A thin sensor arm reaches forward and outward from the front cross bar of a crawler's outrigger. It stands on a bought spring base, and this piece holds the base to the bar at the right angle.

- Datum: a point on the bar's vertical front face, at mid-height, 305 mm from the vehicle's middle. The bar is aluminium box, 80 mm high with 3 mm walls, and ends at 340 mm.
- From the datum the arm runs 455 mm forward, 695 mm outward and 135 mm down.
- The spring base has an M12 stud, 16 mm long, under a hexagon 36 mm across flats, which must not touch the bar.
- The spring yields on contact, so no more than 25 N m arrives.
- Sea water. One seat for each side of the vehicle, four a year.

The arm leaves the bar at acos(455 / 842) = 57° from square. A round bar with one mitred end gives that angle with a single saw cut. Because it is round, the same piece serves left and right: it is simply turned before welding.

I take 30 mm 6061 bar, which welds to the outrigger. Its slanted foot is an ellipse 55 mm long and stays on the bar's face. 25 N m bends it to about 10 MPa.

The length, 45 mm on the axis, comes from the hexagon. Its corners reach 20.8 mm from the axis, and with a seat under about 32 mm they would cross the plane of the bar's front face. At 45 mm they clear that plane by 7 mm, and so the bar too.

The square end is tapped M12, 20 mm deep, so the 16 mm stud seats on its hexagon and not on the bottom of the thread. The drill's point stays inside the metal, above the mitre.

The model, in build123d:

```python
"""Whisker seat. The origin is the datum on the bar's face; z runs out along the whisker, the thin arm, and not upward."""

from math import acos, cos, degrees, dist, radians, sin, tan
from typing import NamedTuple
from build123d import *

Z = Vector(0, 0, 1)
PITCH = {3: 0.5, 4: 0.7, 6: 1, 8: 1.25, 10: 1.5, 12: 1.75, 16: 2, 20: 2.5}


class Bore(NamedTuple):
    """A drilled hole. With a pitch it is tapped to its depth; a blind one ends in the drill's point."""
    at: tuple
    along: Vector
    d: float
    depth: float
    pitch: float = 0
    blind: bool = False
    reamed: bool = False
    sleeve_for: int = 0


class Section(NamedTuple):
    """Stock: a box (w, h, wall), a flat bar (w, h), a tube (w, 0, wall) or a round bar (w)."""
    w: float
    h: float = 0
    wall: float = 0


class Bar(NamedTuple):
    """A sawn length along z, mitred about y."""
    section: Section
    length: float
    holes: tuple = ()
    mitres: tuple = (0, 0)
    spot: tuple = ()


def tapped(at, along, d, depth, blind=True, pitch=0):
    return Bore(tuple(at), along, d, depth, pitch or PITCH[d], blind)


def heading(angle):
    """A direction in the xz plane: 0 is +x, 90 is +z."""
    return Vector(cos(radians(angle)), 0, sin(radians(angle)))


ROOT_X = 1445
ROOT_BOX = Section(80, 40, 3)
WHISKER_ROOT, WHISKER_TIP = (ROOT_X + ROOT_BOX.h / 2, 305, 0), (1920, 1000, -135)
WHISKER_WAY = (Vector(WHISKER_TIP) - Vector(WHISKER_ROOT)).normalized()
WHISKER_SEAT_L = 45
WHISKER_SEAT = Bar(Section(30), WHISKER_SEAT_L, (tapped((0, 0, WHISKER_SEAT_L), -Z, 12, 20),), (-degrees(acos(WHISKER_WAY.X)), 0))


def corners(profile):
    """A turned outline (r, z), with the chamfer that a third number gives a corner."""
    points = []
    for k, (r, z, *edge) in enumerate(profile):
        for other in (profile[k - 1], profile[(k + 1) % len(profile)]) if edge else ():
            share = edge[0] / dist((r, z), other[:2])
            points.append((r + (other[0] - r) * share, z + (other[1] - z) * share))
        points += [] if edge else [(r, z)]
    return points


def half_section(profile):
    return Face(Wire.make_polygon([(r, 0, z) for r, z in corners(profile)]))


def hole_depth(hole):
    """How far the drill's full diameter goes: a blind thread needs three pitches more."""
    return hole.depth + 3 * hole.pitch * hole.blind


def drill(holes, mode=Mode.SUBTRACT):
    tools = []
    for h in holes:
        core, deep = (h.d - h.pitch) / 2, hole_depth(h)
        side = [(h.d / 2, 0), (h.d / 2, h.depth)] + [(core, h.depth), (core, deep)] * bool(h.pitch and h.blind)
        tool = Solid.revolve(half_section([(0, 0), *side, (0, deep + core * tan(radians(31)) * h.blind)]), 360, Axis.Z)
        tools.append(tool.moved(Plane(Vector(h.at), z_dir=h.along).location))
    if tools:
        add(tools, mode=mode)


def corner_radius(section):
    return 2 * section.wall if section.h else 0


bar = WHISKER_SEAT

(w, h, wall), r, spare = bar.section, corner_radius(bar.section), 2 * bar.section.w * any(bar.mitres)
with BuildPart() as part:
    with BuildSketch(Plane.XY.offset(-spare)):
        if not h:
            Circle(w / 2)
            if wall:
                Circle(w / 2 - wall, mode=Mode.SUBTRACT)
        elif wall:
            RectangleRounded(w, h, r)
            RectangleRounded(w - 2 * wall, h - 2 * wall, r - wall, mode=Mode.SUBTRACT)
        else:
            Rectangle(w, h)
    extrude(amount=bar.length + 2 * spare)
    for z, mitre, keep in zip((0, bar.length), bar.mitres, (Keep.TOP, Keep.BOTTOM)) if spare else ():
        split(bisect_by=Plane((0, 0, z), z_dir=heading(90 + mitre)), keep=keep)
    drill(bar.holes)

result = part.part
```
